- Links the elbow to the wrist of a small cooking robot.
- It fits into a collar at each end; the two collars' inner shoulders are 131 mm apart.
- Each collar is 53 mm in bore, 8 mm deep, on a piece 62 mm across. Six countersunk M3 x 8 screws, evenly spaced, go in radially 4.1 mm from the shoulder; a slot for a 3 mm pin lies midway between two. Both slots lie on one line.
- A stretched rubber band, 1.2 mm thick, seals each joint. It must grip 2.5 mm of this part and finish flush at 63 mm diameter.
- Three wires with 6 mm plugs run through.
- Worst bending: 42 N m, when the elbow's brake slips.
- Steam, fat, daily wiping.
- Quantity: 60 a year.

The screws set the wall, not the bending. An M3 thread in aluminium wants several millimetres, so I bore the tube 42 mm straight through. This leaves 5.5 mm of wall in the 52.93 mm spigots, all of it thread. The tap holes run out into the bore, so no chips stay in blind ends.

Between the ends the tube is 54 mm outside, with a 6 mm wall. At 42 N m it sees 42,000 / 9,800 = 4.3 MPa, and under 7 MPa at the drilled spigots. It bends by only 0.0003 rad over its length.

Near each end it flares at 45° to 63 mm, to meet the rubber band's outside. A step 1.2 mm deep and 2.5 mm wide seats the rubber band, flush.

It is a round part needed in small numbers, so it is turned from thick 6061-T6 tube. A jig drills both ends together, which keeps the pins on one line. Paint gives a surface that wipes clean.

The model, in CadQuery:

```python
"""Forearm tube."""

import cadquery as cq

FOREARM = 213
FOREARM_TUBE_R = 27
FOREARM_BORE_R = 21
ELBOW_REACH = 46
SLIP = 0.07
SEAM_GAP = 0.5
BAND_T = 1.2
BAND_GRIP = 2.5
COLLAR_STEP = 1.5
CLOCK_PIN = 3
CLOCK_HOLE = 7

# Wrist joint
R = 31.5
NECK = 36
COLLAR = 8
SPIGOT_R = 26.5
SCREWS = 6
SEAM_M = 3
SEAM_L = 8
SEAM_SCREW_Z = -COLLAR / 2 - 0.1
SEAM_SCREW_TOP = R - COLLAR_STEP - 0.25

FOREARM_TUBE_L = FOREARM - ELBOW_REACH - NECK
PITCH = 0.5
BORE_CHAMFER = 0.5
SPIGOT_CHAMFER = 0.6
BAND_CHAMFER = 0.3


def radial(r, angle, z):
    """A place on a cylinder, with its z pointing outward."""
    return cq.Location((0, 0, 0), (0, 0, 1), angle) * cq.Location((r, 0, z), (0, 1, 0), 90)


def drill(body, places, d, depth):
    """Holes down from the given places."""
    tool = cq.Solid.makeCylinder(d / 2, depth, cq.Vector(0, 0, -depth))
    return body.cut(cq.Workplane().newObject([tool.moved(p) for p in places]))


def tap_drill_depth(depth):
    return depth + 3 * PITCH


def seam_thread():
    """Depth of the radial threads in a spigot."""
    return SEAM_L - (SEAM_SCREW_TOP - SPIGOT_R) + 1.5 * PITCH


def spigot_points(z=0, way=1):
    """From a spigot's face at z over the band's seat to the full radius; way is the direction in which it points."""
    root, seat = z - way * (COLLAR + SEAM_GAP), z - way * (COLLAR + SEAM_GAP + BAND_GRIP)
    spigot, band = SPIGOT_R - SLIP / 2, R - BAND_T
    return [
        (spigot - SPIGOT_CHAMFER, z),
        (spigot, z - way * SPIGOT_CHAMFER),
        (spigot, root),
        (band - BAND_CHAMFER, root),
        (band, root - way * BAND_CHAMFER),
        (band, seat),
        (R, seat),
    ]


def cut_spigot(body, place):
    screws = [place * radial(SPIGOT_R, 360 * (k + 0.5) / SCREWS, SEAM_SCREW_Z) for k in range(SCREWS)]
    body = drill(body, screws, SEAM_M, seam_thread())
    body = drill(body, screws, SEAM_M - PITCH, tap_drill_depth(seam_thread()))
    return drill(body, [place * radial(SPIGOT_R, 0, SEAM_SCREW_Z)], CLOCK_PIN, CLOCK_HOLE)


def forearm_tube_section():
    """The half section (r, z), with a spigot at z = 0 and another at -length, each flaring from the tube."""
    flare = COLLAR + SEAM_GAP + BAND_GRIP + 1
    slope = R - FOREARM_TUBE_R
    return [
        (FOREARM_BORE_R, BORE_CHAMFER - FOREARM_TUBE_L),
        (FOREARM_BORE_R + BORE_CHAMFER, -FOREARM_TUBE_L),
        *spigot_points(-FOREARM_TUBE_L, -1),
        (R, flare - FOREARM_TUBE_L),
        (FOREARM_TUBE_R, flare + slope - FOREARM_TUBE_L),
        (FOREARM_TUBE_R, -flare - slope),
        (R, -flare),
        *spigot_points()[::-1],
        (FOREARM_BORE_R + BORE_CHAMFER, 0),
        (FOREARM_BORE_R, -BORE_CHAMFER),
    ]


piece = (
    cq.Workplane("XZ")
    .polyline(forearm_tube_section())
    .close()
    .revolve(360, (0, 0), (0, 1))
    .edges("%CIRCLE")
    .filter(lambda e: abs(e.radius() - FOREARM_TUBE_R) < 1e-4)
    .fillet(5)
)
piece = cut_spigot(piece, cq.Location((0, 0, 0)))
piece = cut_spigot(piece, cq.Location((0, 0, -FOREARM_TUBE_L), (1, 0, 0), 180))

result = piece
```
